- Carries a belt pulley in front and three planet gears behind, in a greased servo gearbox. 300 a year.
- Datum: front tip, z toward the gears.
- Pulley: 16 k6 over z 0–28, seating at z 28; M5 centre thread.
- Two angular contact bearings, 25 mm bore, z 31–46 and 48–63, held by a 0.3 shim and a DIN 471 25 × 1.2 circlip in front.
- Planets: radius 21.6, tip diameter 22.8, entering sideways into a 19.2 gap from z 74. Pins at z 67–100, 10 mm, the last 6 mm 10.5.
- From behind enter a 22.8 mm sun and a 25 mm hub. The sun's 16 mm pilot bearing, z 68–73, needs 0.1 play.
- Room: 63.9 mm across from z 64, where the housing's 52 mm bore ends; next part at z 101.
- 55 N m, peak 85 reversing; belt pull 1,730 N, peak 2,670 N, at z 5.5.

Shaft and planet carrier are one piece of 42CrMo4, so no joint lies between pins and pulley. It is turned, then pin holes and windows are cut in one set-up, and the journals are ground.

The critical section is the step at z 28. Peak bending there is 2,670 × 22.5 / 402 = 149 MPa, with torsion on top, so the step gets a 1.6 mm radius and the pulley must clear it.

The carrier is 58 mm across, 3 mm clear of the ring teeth all round. Three 54 mm arcs open the windows and leave posts at least 9 mm wide between cheeks of 9 and 6.8 mm. Both cheeks hold each pin. The front pin holes are blind, so their floors stop the pins, and a 4 mm vent lets the air out. A 28 mm bore admits sun and hub; the pilot bearing's seat is 16.1 mm.

CAD program (build123d, mm):

```python
"""Output shaft, with its front tip at z = 0. Names that end in _X are stations from the gearbox's mounting face, which lies at z = 36."""

import math
from build123d import *

BREAK, LEAD_IN, SEAL_LEAD_IN = 0.3, 0.5, 0.8
PRESS = 0.03
SEAT_GRIP = 0.01
SUN_FLOAT = 0.1  # round the pilot bearing, which takes the end thrust and lets the sun centre itself between its planets
TAP_DRILL = {3: 2.5, 4: 3.3, 5: 4.2, 6: 5, 8: 6.8, 10: 9}
DRILL_POINT, TAP_RUN_OUT = 140, 2
OUTPUT_BEARING = (25, 52, 15)
PILOT_BEARING, FRONT_BEARING, REAR_BEARING = (8, 16, 5), (15, 35, 11), (12, 28, 8)  # sealed on both sides, clearance C3
INPUT_BEARING = (17, 35, 10)
OUTPUT_JOURNAL, INPUT_JOURNAL, FRONT_JOURNAL, REAR_JOURNAL = (sizes[0] + SEAT_GRIP for sizes in (OUTPUT_BEARING, INPUT_BEARING, FRONT_BEARING, REAR_BEARING))
RING_52 = (52, 55, 2, 2.15, 4.5)
RING_25 = (25, 23.9, 1.2, 1.3, 3)
MODULE = 0.6
PLANETS = 3
OUTPUT_SUN_TEETH = 36
OUTPUT_PLANET_TEETH = 36
OUTPUT_FACE = 18
OUTPUT_ORBIT = MODULE * (OUTPUT_SUN_TEETH + OUTPUT_PLANET_TEETH) / 2
PIN_D = 10
WASHER_T = 1
END_PLAY = 0.2
WASHER_RECESS = 0.5
OUTPUT_PIN_LENGTH = 33
OUTPUT_PIN_END_D = 10.5
PIN_VENT_D = 4
PLANET_ANGLES = [90 + 360 / PLANETS * k for k in range(PLANETS)]
SHAFT_D, SHAFT_LENGTH, COLLAR_X, SHAFT_ROOT_R = 16, 28, -8, 1.6  # 16 k6 x 28
SHAFT_END_D = SHAFT_D + SEAT_GRIP / 2
SHAFT_THREAD = 12.5  # the M5 of centre hole DIN 332 DR, without its centring radius
SHAFT_TIP_X = COLLAR_X - SHAFT_LENGTH
OUTPUT_BEARING_X = -5  # its outer ring stands out as the 52 h6 spigot
MIDDLE_RING_X = OUTPUT_BEARING_X + OUTPUT_BEARING[2]
INNER_BEARING_X = MIDDLE_RING_X + RING_52[2]
BEARING_SHIM = (25, 35, 0.3)
BEARING_SHIM_X = OUTPUT_BEARING_X - BEARING_SHIM[2]
SHAFT_RING_X = BEARING_SHIM_X - RING_25[2]
SHAFT_SHOULDER_D, SHAFT_SHOULDER_X = 31, INNER_BEARING_X + OUTPUT_BEARING[2]
CARRIER_D, CARRIER_X, WINDOW_X, CARRIER_END_X, CARRIER_BORE = 58, 29, 38, 64, 28
WINDOW = OUTPUT_FACE + 2 * (WASHER_T - WASHER_RECESS) + END_PLAY
WAIST_D, WINDOW_LEAD_IN = 57, 0.8
WINDOW_CUTTER_D, WINDOW_CUTTER_ORBIT = 54, 36.5
PILOT_BEARING_X, PILOT_RELIEF_D, PILOT_RELIEF = 32, 14, 2


def polar(radius, angle):
    return radius * math.cos(math.radians(angle)), radius * math.sin(math.radians(angle))


OUTPUT_PIN_HOLES = [polar(OUTPUT_ORBIT, angle) for angle in PLANET_ANGLES]


def profile(outside, inside=None):
    """A turned piece's outside and inside, front to rear, from corners (diameter, z) or (diameter, z, chamfer)."""
    inside = inside or [(0, outside[0][1]), (0, outside[-1][1])]
    loop, sides = outside + inside[::-1], ([], [])
    for k, corner in enumerate(loop):
        here, points = Vector(corner[0] / 2, corner[1]), []
        for other in (loop[k - 1], loop[(k + 1) % len(loop)]) if len(corner) == 3 else ():
            point = here + (Vector(other[0] / 2, other[1]) - here).normalized() * corner[2]
            points.append((round(2 * point.X, 3), round(point.Y, 3)))
        sides[k >= len(outside)].extend(points or [corner])
    return sides[0], sides[1][::-1]


def half_section(outside, inside):
    with BuildSketch(Plane.XZ) as section:
        with BuildLine():
            Polyline([(d / 2, z) for d, z in outside + inside[::-1]], close=True)
        make_face()
    return section.sketch


def band(d0, d1, z, width):
    """The section of a groove or a plain ring."""
    return half_section([(max(d0, d1), z), (max(d0, d1), z + width)], [(min(d0, d1), z), (min(d0, d1), z + width)])


def tapped_hole(size, thread, drilled=None):
    """The room of a blind tapped hole, down from z = 0: thread, run-out and drill point."""
    drilled, core = drilled or thread + TAP_RUN_OUT, TAP_DRILL[size]
    point = core / 2 / math.tan(math.radians(DRILL_POINT / 2))
    section = half_section([(size, 0), (size, -thread), (core, -thread), (core, -drilled)], [(0, 0), (0, -drilled - point)])
    with BuildPart() as hole:
        revolve(section, Axis.Z)
    return hole.part


def on_front(holes):
    return [Location((x, y, 0), (180, 0, 0)) for x, y in holes]


def on_rear(holes, z):
    return [Location((x, y, z)) for x, y in holes]


def output_shaft_profile():
    z = lambda x: x - SHAFT_TIP_X
    journal, pilot, floor = OUTPUT_JOURNAL, PILOT_BEARING[1] + SUN_FLOAT, z(PILOT_BEARING_X - PILOT_RELIEF)
    return profile([(SHAFT_END_D, 0, SEAL_LEAD_IN), (SHAFT_END_D, SHAFT_LENGTH), (journal, SHAFT_LENGTH, LEAD_IN), (journal, z(SHAFT_SHOULDER_X)),
                    (SHAFT_SHOULDER_D, z(SHAFT_SHOULDER_X)), (SHAFT_SHOULDER_D, z(CARRIER_X)), (CARRIER_D, z(CARRIER_X), LEAD_IN),
                    (CARRIER_D, z(WINDOW_X) - WINDOW_LEAD_IN), (WAIST_D, z(WINDOW_X)), (WAIST_D, z(WINDOW_X) + WINDOW),
                    (CARRIER_D, z(WINDOW_X) + WINDOW + WINDOW_LEAD_IN), (CARRIER_D, z(CARRIER_END_X), LEAD_IN)],
                   [(0, 0), (0, floor), (PILOT_RELIEF_D, floor), (PILOT_RELIEF_D, z(PILOT_BEARING_X)), (pilot, z(PILOT_BEARING_X)), (pilot, z(WINDOW_X), BREAK),
                    (CARRIER_BORE, z(WINDOW_X)), (CARRIER_BORE, z(CARRIER_END_X), LEAD_IN)])


SHAFT_GROOVE_Z = SHAFT_RING_X - SHAFT_TIP_X  # the circlip bears on the groove's front wall

centre_hole = tapped_hole(5, SHAFT_THREAD)
with BuildPart() as shaft:
    revolve(half_section(*output_shaft_profile()), Axis.Z)
    fillet(shaft.edges().filter_by(GeomType.CIRCLE).sort_by_distance((SHAFT_END_D / 2, 0, SHAFT_LENGTH))[0], SHAFT_ROOT_R)
    revolve(band(RING_25[1], RING_25[0] + 1, SHAFT_GROOVE_Z, RING_25[3]), Axis.Z, mode=Mode.SUBTRACT)
    with Locations(*on_front([(0, 0)])):
        add(centre_hole, mode=Mode.SUBTRACT)
    with BuildSketch(Plane.XY.offset(WINDOW_X - SHAFT_TIP_X)):
        with PolarLocations(WINDOW_CUTTER_ORBIT, PLANETS, PLANET_ANGLES[0]):
            Circle(WINDOW_CUTTER_D / 2)
    extrude(amount=WINDOW, mode=Mode.SUBTRACT)
    with Locations(*on_rear(OUTPUT_PIN_HOLES, CARRIER_END_X - SHAFT_TIP_X)):
        CounterSinkHole((OUTPUT_PIN_END_D - PRESS) / 2, OUTPUT_PIN_END_D / 2 + BREAK, CARRIER_END_X - WINDOW_X - WINDOW / 2, 90)
        Hole((PIN_D - PRESS) / 2, OUTPUT_PIN_LENGTH)
        Hole(PIN_VENT_D / 2, CARRIER_END_X - CARRIER_X)

result = shaft.part
```
